- Hangs a metal shower hose in its nut and takes every tug on it: 335 N.
- Datum: the underside of the hose tail's flange, Ø18.5, which presses down on this part.
- Hose casing: wound stainless strip, Ø14.4 outside, Ø11.8 inside, starting at the datum.
- Nut: a Ø16.5 bore with a slightly eased edge, below an upward-facing shoulder. Above the shoulder Ø19.1 is free. The nut ends 8.9 mm below the datum, and nothing but hose may show under it.
- The nut must turn freely on the part until it is tight.
- Damp, warm, not under water pressure.
- A yearly 12,000, joined to the casing at the factory.

The pull has to pass from a thin wound strip to a shoulder, so the part is a flanged tube closed on the casing. It is drawn as an eyelet from 0.8 mm brass C260 strip, a ductile grade, and its bottom is cut off.

The tube is 16.1 mm across, 0.2 mm a side inside the nut, and its 14.5 mm bore slips over the casing. At 8 mm long it stays hidden. Two beads, 0.7 mm deep, are crimped in 3 and 6 mm down and lock into the casing.

The flange is 18.5 mm across and lies between tail and nut. Under 335 N it bears on about 39 mm² of shoulder, or 8.6 MPa. With a lever of 0.85 mm its root bends at about 53 MPa. A radius at the bend keeps the strip from cracking as it is drawn. The beads' hold on the casing is to be tested by pulling.

The part in CadQuery (millimetres):

```python
"""Crimp sleeve."""

import cadquery as cq

TAIL_FLANGE = 18.5
CRIMP_D, CRIMP_T, CRIMP_R, CRIMP_L, CRIMP_DIP, CRIMP_BEADS = 16.1, 0.8, 0.5, 8, 0.7, (3, 6)  # as crimped


def beaded(r, dip, beads, length):
    """The corners of a tube's wall, downward, with a bead crimped in at each depth."""
    return [*[(r - sunk, step - depth) for depth in beads for sunk, step in ((0, 1.3), (dip, 0.6), (dip, -0.6), (0, -1.3))], (r, -length)]


beads = CRIMP_BEADS
length = CRIMP_L

r, flange = CRIMP_D / 2, TAIL_FLANGE / 2
outside = beaded(r, CRIMP_DIP, beads, length)
inside = [(x - CRIMP_T, z) for x, z in outside[::-1]]

# its beads lock into the casing, and its flange lies between tail and nut
sleeve = (
    cq.Workplane("XZ")
    .moveTo(r + CRIMP_R, 0)
    .lineTo(flange, 0)
    .lineTo(flange, -CRIMP_T)
    .lineTo(r + CRIMP_R, -CRIMP_T)
    .tangentArcPoint((r, -CRIMP_T - CRIMP_R), relative=False)
    .polyline(outside + inside, includeCurrent=True)
    .lineTo(r - CRIMP_T, -CRIMP_T - CRIMP_R)
    .tangentArcPoint((r + CRIMP_R, 0), relative=False)
    .close()
    .revolve(360, (0, 0, 0), (0, 1, 0))
)

result = sleeve
```
